One shaft carries both the motor's rotor and the pump's impeller, which hangs in coolant with no bearing near it. Heights are from the tank lid's top face, z up.

- Impeller: bore 11, hub z −112.5 to −84, a 1 mm shim above it; 4 × 4 × 10 key, M5 screw from below.
- Lid passage: bore 15.
- Rubber slinger: bore 12, 3 thick, underside z 14.
- Lower bearing: 17 × 12, underside z 32.2, clamped from below by an M17 × 1 nut 8.6 high.
- Rotor core: bore 20, z 86 to 131, pressed on from above.
- Upper bearing: 15 × 11, underside z 174.

It turns at up to 3,450 rpm, passes 4 N m at the motor's pull-out and takes 300 N upward. The impeller weighs about 0.25 kg. We build 10,000 a year.

The diameters rise from both ends to a 22 mm collar, so every part slides on from its own side. The collar stops the lower bearing at z 44.2 and the rotor core at z 86.

The long lower part is 14 mm, which leaves 0.5 mm all round in the lid passage. With the impeller 144 mm below the bearing's centre, 3EI/L³ gives 400 N/mm and a resonance somewhat under 200 Hz, far above the 57 Hz of rotation.

Torque is hardest on the section under the keyseat, where a circle of about 8.5 mm is left: 16 × 4,000 / (π × 8.5³) = 33 MPa, easy for C45. 

The slinger stretches into a groove with a 13 mm root. The core seat is 20.04 mm for a press fit. The shaft is turned from each end, 296 mm long, and its seats are ground in one holding so that they run true. That holding is between centres, and as the seats run right to the upper end, a centre in the lower end alone would not do. So each end has a 60° centre: the lower one at the mouth of the screw's thread, the upper one a 3.15 mm hole, drilled 6 mm deep and opening to 6.7 mm at the face. It leaves about 4 mm of steel all round under the upper bearing. Relief grooves let the nut and the shim seat fully.

The model, in CadQuery:

```python
"""Shaft."""

from math import radians, tan
import cadquery as cq

DECK_Z = 44
JOINT_Z = -102
VANE_H = 7
VANE_GAP = 0.5
DISC_T = 3
HUB_D = 21
HUB_BORE = 11
HUB_TOP = -84
SHIM_T = 1
KEY_W = 4
KEY_L = 10
KEY_Z = -91
KEY_IN_SHAFT = 2.5
VANE_TOP = JOINT_Z - VANE_GAP
DISC_TOP = VANE_TOP - VANE_H
HUB_END = DISC_TOP - DISC_T
LOWER, UPPER = (17, 24.4, 40, 12), (15, 21.4, 35, 11)  # 6203 and 6202, sealed and greased for life
NIP = 0.2  # the lower bearing stands proud of the deck, so that its plate clamps it
PLATE_Z = DECK_Z + NIP
LOWER_Z, UPPER_Z = PLATE_Z - LOWER[3], 174
NUT_H = 8.6
SLINGER_SEAT = 13
SLINGER_T = 3
SLINGER_Z = 14
CORE_Z = 86
CORE_L = 45
ROTOR_BORE = 20
ROTOR_FIT = ROTOR_BORE + 0.04
CORE_TOP = CORE_Z + CORE_L
SHAFT_END, SHAFT_CHAMFER = HUB_END + 1.5, 0.4
SHAFT_TAP, CENTRE_D = 14.5, 8.1  # tapped centre after DIN 332 D M5
CENTRE_L = CENTRE_D / 2 / tan(radians(30))
TOP_CENTRE_D, TOP_DRILL, TOP_DRILL_L = 6.7, 3.15, 6  # plain centre DIN 332 A 3.15 x 6.7, for grinding between centres
SEAT_FIT = 0.005  # the middle of k5
SHAFT_STEPS = [(HUB_BORE - 0.03, HUB_TOP + SHIM_T), (14, LOWER_Z - NUT_H - 1.6), (LOWER[0] + SEAT_FIT, PLATE_Z), (22, CORE_Z),
               (ROTOR_FIT, CORE_TOP), (ROTOR_FIT - 2 * SHAFT_CHAMFER, UPPER_Z), (UPPER[0] + SEAT_FIT, UPPER_Z + UPPER[3])]
SHAFT_GROOVES = {"shoulder relief": (HUB_BORE - 0.5, 2, HUB_TOP + SHIM_T), "thread relief": (LOWER[0] - 1.6, 2, LOWER_Z + 0.5),
                 "slinger's groove": (SLINGER_SEAT, SLINGER_T, SLINGER_Z + SLINGER_T)}  # root, width, upper edge
PITCH = {4: 0.7, 5: 0.8, 6: 1}
RUN_OUT = 3  # drilled beyond a blind thread


def turned(profile):
    """A solid of revolution about z from (r, z) corners."""
    return cq.Workplane("XZ").polyline(profile).close().revolve(360, (0, 0), (0, 1))


def ring(d, bore, z0, z1):
    return cq.Workplane("XY", origin=(0, 0, z0)).circle(d / 2).circle(bore / 2).extrude(z1 - z0)


def tapped(d, depth):
    """A blind thread down from z = 0, with the tap drill's run-out and point."""
    r, floor = (d - PITCH[d]) / 2, -depth - RUN_OUT
    return turned([(0, 0), (0, floor - r * tan(radians(31))), (r, floor), (r, -depth), (d / 2, -depth), (d / 2, 0)])


def shaft_profile():
    """(r, z) along the shaft, with a lead-in chamfer on each step."""
    points, z, c = [], SHAFT_END, SHAFT_CHAMFER
    sizes = [0, *(d for d, _ in SHAFT_STEPS), 0]
    for i, (d, top) in enumerate(SHAFT_STEPS):
        r = d / 2
        points += [(r - c, z), (r, z + c)] if d > sizes[i] else [(r, z)]
        points += [(r, top - c), (r - c, top)] if d > sizes[i + 2] else [(r, top)]
        z = top
    return list(dict.fromkeys((round(r, 3), z) for r, z in points))


def make_key():
    return (
        cq.Workplane("YZ")
        .workplane(offset=HUB_BORE / 2 - KEY_IN_SHAFT)
        .center(0, KEY_Z)
        .slot2D(KEY_L, KEY_W, 90)
        .extrude(KEY_W)
    )


shaft = turned([(0, SHAFT_END), *shaft_profile(), (0, SHAFT_STEPS[-1][1])])
shaft = shaft.cut(make_key())
for root, width, top in SHAFT_GROOVES.values():
    shaft = shaft.cut(ring(HUB_D, root, top - width, top))

centre = turned([(0, 0), (CENTRE_D / 2, 0), (0, -CENTRE_L)])
for tool in (tapped(5, SHAFT_TAP), centre):
    shaft = shaft.cut(tool.rotate((0, 0, 0), (1, 0, 0), 180).translate((0, 0, SHAFT_END)))

r = TOP_DRILL / 2
top_centre = turned([(0, 0), (0, -TOP_DRILL_L - r * tan(radians(31))), (r, -TOP_DRILL_L),
                     (r, -(TOP_CENTRE_D / 2 - r) / tan(radians(30))), (TOP_CENTRE_D / 2, 0)])
shaft = shaft.cut(top_centre.translate((0, 0, SHAFT_STEPS[-1][1])))

result = shaft
```
